Between a robot arm's last joint and its tool flange sits a housing for a small circuit board and a tool socket. It turns with the joint, passes on up to 28 N m and carries 5 kg in damp air. Let z = 0 be the joint's output face and the tool side negative. The output is a 44 mm hub with eight M3 threads on a 34 mm circle from 22.5° and a 3 mm pin on that circle at 0°; wires come out of its centre. A rubber lip of about 34.4 mm radius, fixed to the arm, needs a smooth face at z = 7 to run on. Inside the lip, eight M3 screw heads on a 60 mm circle, also fixed to the arm, reach down to z = 6 and out to 32.75 mm radius. The board is 46 mm across and stands on three 5 mm M2.5 standoffs, on a 39 mm circle at 45°, 135° and 270°. The flange lands at z = −20 with a 47.98 mm spigot and six M3 screws on a 54 mm circle from 0°. An M8 panel socket, 11.5 mm over its hexagon, must be reached from outside. One per arm, 1,000 a year.

Everything that must run true here is round, so the ring is turned to 72 mm from 6061 bar and drilled from both ends.

A 5 mm web bolts to the joint. Its 44.02 mm recess centres on the hub, and an 18 mm hole passes the wires. Friction under eight M3 screws holds 8 × 2.3 kN × 0.15 × 17 mm = 47 N m, against 28. Their heads are sunk 1 mm, which leaves 3 mm between them and the board.

On the joint's side a skirt reaches to z = 7. It is bored to 67 mm, and so turns round the arm's screw heads with 0.75 mm to spare. Its end, from 33.5 to 35.6 mm radius, is the lip's running face. On the tool's side a 48 mm bore houses the board and takes the flange's spigot.

That leaves a 12 mm wall, thick enough for the flange's M3 threads, 7 mm deep, and for the socket's thread. The socket sits on a 12 mm flat at 210°, midway between two flange screws.

The model, in CadQuery:

```python
"""Tool ring."""

import math
import cadquery as cq

LEAD_IN = 0.4
SLIP = 0.02
PITCH = 0.5  # M3
CLEAR = 3.4  # M3
PILOT = 1.5  # depth of each centring recess

# the output of the joint's drive
HUB = 44
OUT_PCD = 34
LINK_WEB = 5
DOWEL = 3

# the tool ring
D = 72
SKIRT = 7
SKIRT_BORE = 67
LENGTH = 20
ROOM = 48
PCD = 54
SOCKET_ANGLE = 210
SOCKET_AT = -13.5
BOARD_PCD = 39
HEAD_SINK = 1  # keeps the last output's screw heads clear of the parts under the tool board


def facing(z, way=1):
    """A face at height z that looks up (1) or down (-1); x stays x."""
    return cq.Workplane(cq.Plane((0, 0, z), (1, 0, 0), (0, 0, way)))


def polar(r, degrees):
    return r * math.cos(math.radians(degrees)), r * math.sin(math.radians(degrees))


BORE = HUB + SLIP
PASSAGE = OUT_PCD - 16
TOOL_SOCKET = cq.Plane((*polar(D / 2 - 1, SOCKET_ANGLE), SOCKET_AT), (0, 0, 1), (*polar(1, SOCKET_ANGLE), 0))
TOOL_BOARD_POINTS = [polar(BOARD_PCD / 2, a) for a in (45, 135, 270)]

# The half section, revolved about z
ring = (
    cq.Workplane("XZ")
    .polyline([
        (D / 2 - LEAD_IN, -LENGTH),
        (D / 2, -LENGTH + LEAD_IN),
        (D / 2, SKIRT - LEAD_IN),
        (D / 2 - LEAD_IN, SKIRT),
        (SKIRT_BORE / 2, SKIRT),
        (SKIRT_BORE / 2, PILOT),
        (BORE / 2 + LEAD_IN, PILOT),
        (BORE / 2, PILOT - LEAD_IN),
        (BORE / 2, 0),
        (PASSAGE / 2, 0),
        (PASSAGE / 2, -LINK_WEB),
        (ROOM / 2, -LINK_WEB),
        (ROOM / 2, -LENGTH + LEAD_IN),
        (ROOM / 2 + LEAD_IN, -LENGTH),
    ])
    .close()
    .revolve(360, (0, 0, 0), (0, 1, 0))
)

# output screws, with their spot faces
ring = (
    ring.copyWorkplane(facing(-LINK_WEB, -1))
    .polarArray(OUT_PCD / 2, 22.5, 360, 8)
    .cboreHole(CLEAR, 6, HEAD_SINK, LINK_WEB)
)

# dowel hole and standoffs
ring = ring.copyWorkplane(facing(0)).pushPoints([(OUT_PCD / 2, 0)]).hole(DOWEL + 0.1, LINK_WEB)
ring = ring.copyWorkplane(facing(0)).pushPoints(TOOL_BOARD_POINTS).hole(2.5, LINK_WEB)

# flange screws: the thread, then the rest of the tapping hole
for d, depth in ((3, 7), (3 - PITCH, 7 + 2 * PITCH)):
    ring = ring.copyWorkplane(facing(-LENGTH, -1)).polarArray(PCD / 2, 0, 360, 6).hole(d, depth)

# socket face and socket thread
ring = ring.cut(cq.Workplane(TOOL_SOCKET).circle(12 / 2).extrude(2))
ring = ring.cut(cq.Workplane(TOOL_SOCKET).circle(8 / 2).extrude(-11.5))

result = ring
```
